Each end of the upper carriage on a hand-driven probe positioner needs a closure that travels with it, keeps dirt out of the crossed-roller slide and stops the roller cages from creeping out. Measured from the slide's centreline and the top of the fixed bed, the carriage's flat end face starts 0.6 mm up and reaches 38.8 mm to the rear and 31.8 mm to the front, with M3 threads 24.1 mm to each side and 14 mm up. The closure must pass the fixed ways, which fill 18.8 mm to each side, and the screw heads on them, which reach 10.7 mm up; the cages are 0.75 mm thick, centred 19.3 mm out, and the unit is wiped with isopropanol in clean-room air, at 600 closures a year.

This closure carries no load beyond a drifting cage, so thin sheet is enough: 0.76 mm DC01 steel, laser-cut and blackened. At 600 a year no press die is needed.

The opening decides whether it works. It is 38.4 mm wide and reaches 11 mm up, which leaves 0.4 mm beside the fixed ways and 0.3 mm over the screw heads. Its edges stand 19.2 mm from the centreline, while each cage spans 18.9 to 19.7 mm. The plate therefore overlaps the cage by almost 0.5 mm and stops it. Edges beyond 19.7 mm would let the cage slip out.

The lower edge is 0.6 mm up, level with the carriage's underside, so it clears the bed by the same gap. The plate is 63.6 mm wide and ends flush with the carriage's front. Two 3.4 mm holes take the M3 screws. The upper corners are cut off by 6.5 mm and rounded.

The part in build123d (millimetres):

```python
"""Wedge plate."""

from dataclasses import dataclass
from build123d import *

BASE_W = 100
BASE_H = 17.6
GAP = 0.6  # between a bed and its carriage; the inner ways stand on a pad of this height
SADDLE_H = 20.2
SADDLE_X = 59.4
WEDGE_W = 68
WEDGE_FRONT = 31.8
WEDGE_Y = -5.6
XY_TRAVEL = 25.4
WAY_GAP = 1
WAY_SET_BACK = 0.5  # the X and Y inner ways and their covers end short of the bed, so that knob block and end plate seat on the bed alone
PRELOAD_ROOM = 0.3  # behind the outer way that the preload screws set, so that it can be backed off
PLATE_T, PLATE_CLEAR = 0.76, 0.4
WEDGE_PLATE_SCREW = (24.1, 14)
WEDGE_PLATE_H, WEDGE_PLATE_CORNER, PLATE_ROUNDING = 20.2, 6.5, 1.5
BLOCK_SCREW_PITCH = 20.4
NUT_W = 7.4
NUT_L = 10
NUT_CLEAR = 0.3
NUT_KEY_W = 3
BACKLASH_NUT_L = 5
NUT_SPRING = dict(wire=0.7, outer=7, active_coils=4, free_length=14, fitted_length=7)  # 17 N, more than the cable pulls
BACKLASH_REACH = NUT_SPRING["fitted_length"] + BACKLASH_NUT_L
SCREWS = {2: (0.4, 2.4, 4.2, 3.8, 1.5), 2.5: (0.45, 2.9, 5, 4.5, 2), 3: (0.5, 3.4, 6, 5.5, 2.5), 4: (0.7, 4.5, 7.5, 7, 3)}
SIDES = (-1, 1)


def lifted(z):
    return Pos(0, 0, z)


def about(size, middle=0):
    return middle - size / 2, middle + size / 2


@dataclass(frozen=True)
class Section:
    """The cross-section of a slide: y across it, z up from its bed."""
    way_face: float  # the grooved face of the inner ways
    way_w: float
    way_h: float
    way_screw: float
    way_holes: float  # from the grooved face
    land_h: float
    channel_floor: float
    ceiling: float
    lead_y: float
    lead_z: float
    nut_w: float  # with the key, if that lies beside the backlash nut
    block_y: float
    block_w: float
    block_z: tuple
    block_screw: tuple

    @property
    def vee_z(self):
        return GAP + self.way_h / 2

    @property
    def way_top(self):
        return GAP + self.way_h

    @property
    def pocket(self):
        return self.way_face + WAY_GAP + self.way_w

    @property
    def way_seats(self):
        return -self.pocket, self.pocket + PRELOAD_ROOM

    @property
    def nut_y(self):
        return self.lead_y - (self.nut_w - NUT_W) / 2

    @property
    def channel_w(self):
        return self.nut_w + 2 * NUT_CLEAR


WIDE = Section(way_face=18.8, way_w=8, way_h=8, way_screw=2.5, way_holes=4, land_h=4, channel_floor=0.6, ceiling=11,
               lead_y=6, lead_z=4.6, nut_w=NUT_W + NUT_KEY_W, block_y=0, block_w=38, block_z=(-5, 13.1), block_screw=(BLOCK_SCREW_PITCH / 2, -1.7))


@dataclass(frozen=True)
class Slide:
    """One axis. Its frame lies on the bed at the knob's end, with x along the travel."""
    frame: Location
    section: Section
    bed_l: float
    bed_holes: tuple  # count and pitch in an inner way
    carriage_l: float
    carriage_holes: tuple
    middle: float  # of the travel
    at: float  # where the carriage stands
    travel: float
    rollers: int
    plate_screw: tuple
    nut_at: float = 0  # from the carriage's middle

    @property
    def carriage(self):
        return self.frame * Pos(self.at, 0, 0)

    @property
    def inner_way_l(self):
        return self.bed_l - (2 * WAY_SET_BACK if self.section is WIDE else 0)

    @property
    def range(self):
        return [round(self.middle + side * self.travel / 2 - self.at, 2) for side in SIDES]

    @property
    def screw_ends(self):
        """The lead screw's shoulder and tip, which the nuts reach at the ends of the travel."""
        near, far = about(self.travel + NUT_L, self.middle + self.nut_at)
        return near - BACKLASH_REACH, far


QUARTER_TURN = Rot(0, 0, 90)
X_BED = lifted(BASE_H)
Y_BED = Pos(0, -BASE_W / 2, SADDLE_H) * QUARTER_TURN  # on the saddle
SADDLE = X_BED * Pos(SADDLE_X, 0, 0)
Y_SLIDE = Slide(SADDLE * Y_BED, WIDE, BASE_W, (4, 19), WEDGE_W, (3, 22.2), BASE_W / 2, BASE_W / 2 + WEDGE_Y, XY_TRAVEL, 13, WEDGE_PLATE_SCREW)


def pair(across, up):
    return [Pos(side * across, up, 0) for side in SIDES]


slide = Y_SLIDE
width = 2 * WEDGE_FRONT
top = WEDGE_PLATE_H
corner = WEDGE_PLATE_CORNER

with BuildPart() as plate:
    with BuildSketch() as outline:
        with Locations((0, GAP)):
            Rectangle(width, top - GAP, align=(Align.CENTER, Align.MIN))
        if corner:
            chamfer(outline.vertices().group_by(Axis.Y)[-1], corner)
            fillet(outline.vertices().sort_by(Axis.Y)[2:], PLATE_ROUNDING)
        Rectangle(2 * (slide.section.way_face + PLATE_CLEAR), 2 * slide.section.ceiling, mode=Mode.SUBTRACT)
        with Locations(*pair(*slide.plate_screw)):
            Circle(SCREWS[3][1] / 2, mode=Mode.SUBTRACT)
    extrude(amount=PLATE_T)

result = plate.part
```
